- One half of a clamp that joins a cross brace to a landing leg.
- Datum: the crossing of the two tube axes, which both lie in the clamp's parting plane. x runs along the brace, y square to it and upward.
- Leg: 20 mm diameter, passing through. Its upper part makes 80.6° with the brace.
- Brace: 16 mm diameter, starting 13 mm from the datum.
- Opposite half: ears whose outer faces lie 3.5 mm from the parting plane, clear for two 2.9 × 13 mm tapping screws at (23.6, 16) and (18.4, -16). The screws enter from that side.
- Load: up to 130 N of pull along the brace when a hard landing spreads the legs.
- Mud, sun and crop chemicals.
- 1,000 a year, two on each aircraft.

Both tubes lie in the parting plane, so half a clamp is an open shape that draws straight out of a mould. Glass-filled nylon gives the stiffness to grip and takes tapping screws directly.

The saddles have 2.5 mm walls. One covers 44 mm of the leg. The other reaches 40 mm from the datum, which leaves 27 mm of grip on the brace. The half stops 0.3 mm short of the parting plane, so the screws close on the tubes and not on plastic.

A 3.2 mm plate joins the two saddles and carries the screw bosses. The screws reach 9.5 mm past the parting plane, so the bosses end 10 mm from it, with 2.3 mm cored holes. The pull on the brace is held by friction alone, and that grip should be tested.

The part in FreeCAD (millimetres):

```python
"""Tee right."""

import math
import FreeCAD as App
import Part
from FreeCAD import Vector

DOWN = Vector(0, 0, -1)
SIDES = (1, -1)
LEG_D = 20
LEG_SPLAY = 10
LEG_RAKE = 20
BRACE_D = 16
TEE_WALL = 2.5
TEE_L = 44
TEE_REACH = 40
TEE_GAP = 0.3
TEE_SCREWS = (21, 16)
TEE_HALF = 21
TEE_EAR = 3.5
TEE_BOSS = 10


def sin(degrees):
    return math.sin(math.radians(degrees))


def cos(degrees):
    return math.cos(math.radians(degrees))


def tan(degrees):
    return math.tan(math.radians(degrees))


def corner_ways(before, corner, after):
    """Directions along both sides and the bisector of a corner, and half its angle."""
    a, b = (before - corner).normalize(), (after - corner).normalize()
    return a, b, (a + b).normalize(), math.degrees(a.getAngle(b)) / 2


def rounding(before, corner, after, radius):
    """Start, middle and end of the arc that rounds a corner."""
    a, b, middle, half = corner_ways(before, corner, after)
    return corner + a * (radius / tan(half)), corner + middle * (radius / sin(half) - radius), corner + b * (radius / tan(half))


def inset(points, distance):
    """The corners of a convex outline moved inwards, with their radii reduced to suit."""
    spots = [Vector(p[0], p[1], 0) for p in points]
    moved = []
    for i, s in enumerate(spots):
        _, _, middle, half = corner_ways(spots[i - 1], s, spots[(i + 1) % len(spots)])
        s = s + middle * (distance / sin(half))
        moved.append((s.x, s.y, *[r - distance for r in points[i][2:]]))
    return moved


def outline(points, z):
    """A level wire through corners (x, y) or (x, y, radius)."""
    spots = [Vector(p[0], p[1], z) for p in points]
    arcs = [rounding(spots[i - 1], s, spots[(i + 1) % len(spots)], points[i][2]) if len(points[i]) > 2 else (s,) for i, s in enumerate(spots)]
    edges = []
    for arc, following in zip(arcs, [*arcs[1:], arcs[0]]):
        if len(arc) > 1:
            edges.append(Part.Arc(*arc).toShape())
        edges.append(Part.LineSegment(arc[-1], following[0]).toShape())
    return Part.Wire(edges)


# Down the leg, splayed and raked
LEG = App.Rotation(Vector(0, 1, 0), -LEG_SPLAY).multVec(Vector(0, -sin(LEG_RAKE), -cos(LEG_RAKE)))
TEE_ANGLE = math.degrees(LEG.getAngle(Vector(1, 0, 0)))
TEE_LEG = Vector(-cos(TEE_ANGLE), -sin(TEE_ANGLE), 0)
TEE_BOLTS = [(TEE_SCREWS[0] + side * TEE_SCREWS[1] * cos(TEE_ANGLE), side * TEE_SCREWS[1]) for side in SIDES]


def tee_tubes(wall=0.0, past=0.0):
    return [
        Part.makeCylinder(LEG_D / 2 + wall, TEE_L + 2 * past, TEE_LEG * -(TEE_L / 2 + past), TEE_LEG),
        Part.makeCylinder(BRACE_D / 2 + wall, TEE_REACH + past, Vector(0, 0, 0), Vector(1, 0, 0)),
    ]


def tee_half(boss, hole):
    ends = [(side * TEE_HALF * cos(TEE_ANGLE), side * TEE_HALF) for side in SIDES]
    ears = [(x + 4, side * TEE_HALF, 5) for (x, _), side in zip(TEE_BOLTS, SIDES)]
    corners = [ends[0], ears[0], (TEE_REACH - 1, 7), (TEE_REACH - 1, -7), ears[1], ends[1]]
    plate = Part.makeLoft([outline(corners, 0), outline(inset(corners, TEE_EAR * tan(2)), -TEE_EAR)], True, True)
    bosses = [Part.makeCone(6.6 / 2, 6.2 / 2, boss, Vector(x, y, 0), DOWN) for x, y in TEE_BOLTS]
    holes = [Part.makeCone(hole / 2, (hole + 0.2) / 2, boss, Vector(x, y, 0), DOWN) for x, y in TEE_BOLTS]

    half = plate.multiFuse(tee_tubes(TEE_WALL) + bosses).removeSplitter()
    for tool in tee_tubes(past=2) + holes:
        half = half.cut(tool)
    half = half.cut(Part.makeBox(200, 200, 100, Vector(-100, -100, -TEE_GAP)))
    return half.removeSplitter()


result = tee_half(TEE_BOSS, 2.3)
Part.show(result)
```
